This camera drone's tail turns 30° each way about its long axis and carries a rotor at 223 mm: 20 N lift, 3 N m bending. Lengths run aft from the fuselage's round rear edge, 102 mm across.

- Fixed lip there: radii 46.6 to 47.8, 3.5 long. We sag 0.65 mm and must not rub.
- Fixed collar, then plate at 19 to 22, radius 42. Below the axis the plate's rim is cut back to radius 35. The cut's edges, 32° each side and offset 1.5 outward, must stop us.
- Fixed servo: reaches radius 38 at its lugs, back to 23.5, and 35.2 behind them, back to 43.5.
- Fixed bearing housing: 24 across, ends at 77.
- Our shaft: 12 mm, flat on top 5 from its axis, free from 81 to 121. Leads leave its bore.
- Motor pod: continues our outside from 30.8 across at 180; seam at 193 to 208, bonded over 25.

Dew and dust; 100 a year.

The cone needs a thin curved shell with a hub, a stop and a seal inside. Sintered PA12 gives all of that in one piece, and 100 a year would not repay a mould.

The wall is 1.3 mm. Behind the shaft's end the bending is 20 x (223 - 121) + 3,000 = 5,040 N mm, about 4 MPa in a shell 37 mm across. The taper stays some 2 mm clear of the servo.

The hub is 16.5 mm across, with a D-shaped bore of 12.2 mm that leaves a glue line. A 1.6 mm disc and crossed ribs of 1.3 mm tie it to the skin, and four 9 mm holes pierce the disc.

The front edge starts 1.2 mm behind the fuselage. An inner lip overlaps the fixed one by 2.3 mm, with 1.2 mm of air all round, so 0.65 mm of sag is harmless. A 3 mm rib meets the plate's edges flat at 32°.

The part in build123d (millimetres):

```python
"""Tail cone: y runs aft and z up; the fuselage's rear edge lies at y = 266, and the tail's axis at x = 0, z = 79."""

import functools
import math
from bisect import bisect
from itertools import accumulate
from build123d import *

TAIL_Y = 489
AXIS_Z, RING_Y, RING_R = 79, 266, 51  # the tail turns about the middle of the ring seam
POD_TOP = 111
TAIL_WALL, TAIL_GAP = 1.3, 1.2  # the ring seam stays open when full thrust bends the tail
CONE = [(RING_Y + TAIL_GAP, RING_R), (285, 46.6), (310, 38.6), (335, 30), (360, 23.3), (390, 18.3), (420, 16), (446, 15.4)]  # y, radius
ELBOW = [  # outer y, z and inner y, z from the rear rotor's axis, half width
    (-23, 63.6, -33, 94.8, 15.9), (-6, 65.3, -27.5, 95.9, 17), (6, 70.5, -24.8, 97.5, 18.3), (15, 80.5, -23.2, 99.8, 19.7), (20, 92, -22.4, 103, 21),
    (21.8, 103, -22, 107, 21.8), (22, POD_TOP, -22, POD_TOP, 22)]
TAIL_SEAM = [(454, 58), (465, 70), (474, 84), (471, 94), (461, 101)]
FRAME_Y = 285
SHAFT_D = 12
SHAFT_FLAT = 5
SHAFT_Y = 269
SHAFT_L = 118
SHAFT_COLLAR = (14.8, 4)
HOUSING_L = 58
STOP_R = 35
STOP_T = 3
MAZE_R, MAZE_T, MAZE_L, MAZE_GAP = 44.2, 1.2, 3.5, TAIL_GAP  # labyrinth in the ring seam, where nothing touches


def sin(angle):
    return math.sin(math.radians(angle))


def cos(angle):
    return math.cos(math.radians(angle))


def polar(pcd, angles):
    return [(pcd / 2 * cos(a), pcd / 2 * sin(a)) for a in angles]


WAYS = {"x": Vector(1, 0, 0), "y": Vector(0, 1, 0), "z": Vector(0, 0, 1)}
CUT = Mode.SUBTRACT


def across(way, level):
    return {"x": Plane.YZ.offset(level), "y": Plane.XZ.offset(-level), "z": Plane.XY.offset(level)}[way]


def boss(d, start, end, at=((0, 0),), way="z", mode=Mode.ADD):
    with BuildSketch(across(way, start), mode=Mode.PRIVATE) as plan:
        with Locations(*at):
            Circle(d / 2)
    extrude(plan.sketch, end - start, dir=WAYS[way], mode=mode)


def bore(d, start, end, at=((0, 0),), way="z"):
    boss(d, start, end, at, way, CUT)


def pad(w, h, start, end, at=((0, 0),), way="z", r=0, mode=Mode.ADD):
    with BuildSketch(across(way, start), mode=Mode.PRIVATE) as plan:
        with Locations(*at):
            RectangleRounded(w, h, r) if r else Rectangle(w, h)
    extrude(plan.sketch, end - start, dir=WAYS[way], mode=mode)


def turned(profile, place=Location(), mode=Mode.ADD):
    """Revolves corners (radius, height) about the z axis of a place."""
    at = Plane(place)
    with BuildSketch(Plane(at.origin, at.x_dir, -at.y_dir), mode=Mode.PRIVATE) as half:
        Polygon(*profile, align=None)
    revolve(half.sketch, Axis(at.origin, at.z_dir), mode=mode)


def facing(point, way):
    """A place whose z axis points that way."""
    return Location(Plane(tuple(point), z_dir=tuple(way)))


def through(rows, places, s):
    """The row at s, on curves that pass through the given rows and never overshoot them."""
    def rate(i):
        return [(v - u) / (places[i + 1] - places[i]) for u, v in zip(rows[i], rows[i + 1])]

    def slope(i):
        if i in (0, len(rows) - 1):
            return rate(max(i - 1, 0))
        return [2 * p * q / (p + q) if p * q > 0 else 0 for p, q in zip(rate(i - 1), rate(i))]

    k = min(max(bisect(places, s) - 1, 0), len(rows) - 2)
    h = places[k + 1] - places[k]
    t = (s - places[k]) / h
    return [(1 + 2 * t) * (1 - t) ** 2 * a + t * (1 - t) ** 2 * h * p + t * t * (3 - 2 * t) * b + t * t * (t - 1) * h * q
            for a, b, p, q in zip(rows[k], rows[k + 1], slope(k), slope(k + 1))]


def even(rows, count, crowd=1):
    """So many rows at even steps, or crowded gently toward the first: a loft through uneven sections bulges."""
    run = [0, *accumulate(math.dist(a[:4], b[:4]) for a, b in zip(rows, rows[1:]))]
    return [through(rows, run, run[-1] * (k / (count - 1)) ** crowd) for k in range(count)]


def oval(keel, crown, side, count=16):
    middle, up = (Vector(keel) + Vector(crown)) / 2, (Vector(crown) - Vector(keel)) / 2
    return [middle + Vector(side) * sin(360 * k / count) - up * cos(360 * k / count) for k in range(count)]


def loop(ring):
    return Wire([Edge.make_spline(ring, periodic=True, parameters=list(range(len(ring) + 1)))])


def skin(rings, wall=0):
    """The loft through rings of points. With a wall: the room inside it, which runs 1 past each end."""
    inner = []
    for i, ring in enumerate(rings):
        before, after = rings[max(i - 1, 0)], rings[min(i + 1, len(rings) - 1)]
        middle, end = sum(ring, Vector()) / len(ring), i in (0, len(rings) - 1)
        square = (ring[0] - middle).cross(ring[len(ring) // 4] - middle).normalized()
        normals = [(ring[(k + 1) % len(ring)] - ring[k - 1]).cross(square if end else after[k] - before[k]).normalized() for k in range(len(ring))]
        inward = math.copysign(wall, sum(n.dot(middle - p) for n, p in zip(normals, ring)))
        outward = square if square.dot(ring[0] - (before if i else after)[0]) > 0 else -square
        inner.append([p + n * inward + outward * (1 if end and wall else 0) for p, n in zip(ring, normals)])
    return Solid.make_loft([loop(ring) for ring in inner])


@functools.cache
def tail_body(wall=0):
    rows = [(y, AXIS_Z - r, y, AXIS_Z + r, r) for y, r in CONE] + [(TAIL_Y + a, b, TAIL_Y + c, d, w) for a, b, c, d, w in ELBOW]
    return skin([oval((0, a, b), (0, c, d), (w, 0, 0)) for a, b, c, d, w in even(rows, 48)], wall)


def behind_seam(ahead=0):
    """All that lies on the rear pod's side of its seam with the boom."""
    with BuildPart() as part:
        with BuildSketch(across("x", -30)):
            with BuildLine():
                seam = Spline(*[(y - ahead, z) for y, z in TAIL_SEAM])
                Polyline(seam @ 1, ((seam @ 1).X, 120), (520, 120), (520, (seam @ 0).Y), seam @ 0)
            make_face()
        extrude(amount=60)
    return part.part


hub_y, pod_side = FRAME_Y + HOUSING_L + SHAFT_COLLAR[1], behind_seam()
lip, floor, middle = MAZE_R + MAZE_T, MAZE_L + MAZE_GAP, [(0, AXIS_Z)]
with BuildPart() as fittings:  # labyrinth, stop rib and hub for the shaft
    turned([(MAZE_R, MAZE_GAP), (lip, MAZE_GAP), (lip, floor), (60, floor), (60, floor + MAZE_T), (MAZE_R, floor + MAZE_T)], facing((0, RING_Y, AXIS_Z), WAYS["y"]))
    pad(STOP_T, 20, FRAME_Y + 0.4, FRAME_Y + 9, [(0, AXIS_Z - STOP_R - 10.5)], "y")
    boss(70, hub_y, hub_y + 1.6, middle, "y")
    boss(SHAFT_D + 4.5, hub_y, SHAFT_Y + SHAFT_L, middle, "y")
    pad(70, 1.3, hub_y, SHAFT_Y + SHAFT_L - 1, middle, "y")
    pad(1.3, 70, hub_y, SHAFT_Y + SHAFT_L - 1, middle, "y")
    bore(9, hub_y - 1, hub_y + 2, [(x, AXIS_Z + z) for x, z in polar(34, (45, 135, 225, 315))], "y")
    with BuildSketch(across("y", hub_y)):
        with Locations(*middle):
            Circle(SHAFT_D / 2 + 0.1)
        with Locations((0, AXIS_Z + SHAFT_FLAT + 5.1)):
            Rectangle(20, 10, mode=CUT)
    extrude(amount=45, dir=WAYS["y"], mode=CUT)
with BuildPart() as part:
    add(tail_body() - pod_side)
    add(tail_body(TAIL_WALL) - fittings.part, mode=CUT)

result = part.part
```
